- Holds one hydrophone clear of the left side of an underwater vehicle, away from the hull's shadow.
- Datum: x to the right, y backward, z up, in mm; left and right are as seen from the front. The hydrophone, 21 across, seats at (-214, 0, 260), its axis leaning 7° toward the hull. It has a stub 13 across and 8 long, and a 3 mm lead that must not bend tighter than 9 mm.
- It is mounted on a 12 mm HDPE plate, y = -6 to 6, whose edge is at x = -169. A slot 15.4 high, centred on z = 241, runs in from that edge to x = -144. Two M4 inserts lie flush in the plate's front face, at x = -152.5, z = 225 and 257.
- Two shells close on the plate's faces, right up to the edge; there is room under the front one.
- The lead goes on inside the front shell.
- A careless grab puts 100 N on the head, forward or back.
- Salt water and sun. 60 a year.

The lead has to run hidden from the head to the inside of the hull, round two bends. Sintering PA12 makes that 4.6 mm channel in one piece.

The stem is 11.6 mm thick and 15 mm high, so it lies in the slot and the shells close over it. Inside, a 10 mm foot spreads over the plate's front face, with two M4 screws 32 mm apart above and below the slot. The stem runs on behind the foot, which squares the stalk in the slot.

The grab bends the stem where the foot ends, 56 mm from the head: 100 · 56 = 5,600 N·mm, or about 27 MPa with the rounded corners and the lead's channel, which comes out to the front there. The joint between stem and foot, 10 by 15 mm less the channel, bears more: its middle is 61 mm from the head, and 100 · 61 = 6,100 N·mm makes about 32 MPa. PA12 bears about 45 MPa.

The head swells from a blunt lower tip to 21 mm and so meets the hydrophone flush. A bore of 13.5 mm, 10 mm deep, takes the stub with room for resin round it.

CAD program (CadQuery, mm):

```python
"""Stalk left."""

import math
import cadquery as cq

SIDES = (1, -1)
FIT = 0.2  # the play on each side of a sintered piece
CLEAR = {2.2: 2.6, 2.9: 3.3, 3: 3.4, 3.9: 4.5, 4: 4.5, 5: 5.5, 8: 9, 10: 10.2}  # clearance holes
FRAME_T = 12
SEAM = FRAME_T / 2
FOOT_T = 10
BEND = 3.1
STALK_Z, STALK_ROOT, STALK_W = 241, 148, 15
STALK_HEAD = [(211.5, 215, 4), (212, 219, 8), (213.5, 228, 10.3), (214.5, 241, 10.5), (214, 260, 10.5)]  # x, z, radius
STALK_FOOT, STALK_FEET = [(158, 21, 5), (147, 21, 4), (147, 11, 3), (136, 4, 3)], [(152.5, STALK_Z + k * 16) for k in SIDES]
HYDROPHONE_D = 21
HYDROPHONE_LEAN = 7
HYDROPHONE_STUB = (13, 8)
THIN_D, POTTING = 3, 0.5  # sensor and lamp leads; room for the resin round a potted unit


def rounded_way(corners, radius):
    """Points and directions along straight legs with round bends."""
    corners = [cq.Vector(*corner) for corner in corners]
    legs = [(b - a).normalized() for a, b in zip(corners, corners[1:])]
    way = [(corners[0], legs[0])]
    for corner, u, v in zip(corners[1:], legs, legs[1:]):
        half = u.getAngle(v) / 2
        reach = radius * math.tan(half)
        middle = corner + (v - u).normalized() * (radius * (1 / math.cos(half) - 1))
        way += [(corner - u * reach, u), (middle, (u + v).normalized()), (corner + v * reach, v)]
    way.append((corners[-1], legs[-1]))
    return way


def hydrophone_place():
    x, z, _ = STALK_HEAD[-1]
    return cq.Location((x, 0, z), (0, -HYDROPHONE_LEAN, 0))


def stalk_way():
    """The corners of the lead's way from the hydrophone through head and stem."""
    x, z, _ = STALK_HEAD[-1]
    return [(x + 1, 0, z - HYDROPHONE_STUB[1]), (x + 1, 0, STALK_Z), (STALK_ROOT + 14, 0, STALK_Z), (STALK_ROOT - 8, -SEAM - FOOT_T - 6, STALK_Z)]


def make_foot():
    half = [(x, STALK_Z + w) for x, w, _ in STALK_FOOT]
    other_half = [(x, STALK_Z - w) for x, w, _ in reversed(STALK_FOOT)]
    foot = cq.Workplane("XZ", origin=(0, -SEAM, 0)).polyline(half + other_half).close().extrude(FOOT_T)
    for x, w, r in STALK_FOOT:
        for side in SIDES:
            corner = (x, -SEAM - FOOT_T / 2, STALK_Z + side * w)
            foot = foot.edges("|Y").edges(cq.selectors.NearestToPointSelector(corner)).fillet(r)
    return foot


def make_stalk_right():
    top = hydrophone_place()
    up = cq.Vector(0, 0, 1)

    rings = [cq.Wire.makeCircle(r, cq.Vector(x, 0, z), up) for x, z, r in STALK_HEAD[:-1]]
    rings.append(cq.Wire.makeCircle(HYDROPHONE_D / 2, cq.Vector(0, 0, 0), up).moved(top))
    head = cq.Workplane(obj=cq.Solid.makeLoft(rings))

    stem = (
        cq.Workplane("XY", origin=(STALK_ROOT, 0, STALK_Z))
        .box(STALK_HEAD[-1][0] - STALK_ROOT, FRAME_T - 2 * FIT, STALK_W, centered=(False, True, True))
        .edges("|X")
        .fillet(4)
    )
    neck = (
        cq.Workplane("XY", origin=(STALK_ROOT, -SEAM, STALK_Z))
        .box(STALK_FOOT[0][0] - STALK_ROOT, SEAM, STALK_W, centered=(False, False, True))
        .edges("|Y")
        .fillet(0.5)
    )
    stalk = head.union(stem).union(make_foot()).union(neck)

    socket = (
        cq.Workplane(cq.Plane(top))
        .circle((HYDROPHONE_STUB[0] + POTTING) / 2)
        .extrude(-(HYDROPHONE_STUB[1] + 2))
    )

    way = rounded_way(stalk_way(), BEND * THIN_D)
    path = cq.Wire.assembleEdges(
        [
            cq.Edge.makeLine(a, b) if (u - v).Length < 1e-6 else cq.Edge.makeTangentArc(a, u, b)
            for (a, u), (b, v) in zip(way, way[1:])
        ]
    )
    lead = (
        cq.Workplane("XY", origin=way[0][0].toTuple())
        .circle((THIN_D + 1.6) / 2)
        .sweep(path, transition="transformed")
    )

    screws = (
        cq.Workplane("XZ", origin=(0, -SEAM, 0))
        .pushPoints(STALK_FEET)
        .circle(CLEAR[4] / 2)
        .extrude(FOOT_T)
    )
    return stalk.cut(socket).cut(lead).cut(screws)


result = make_stalk_right().mirror("YZ")
```
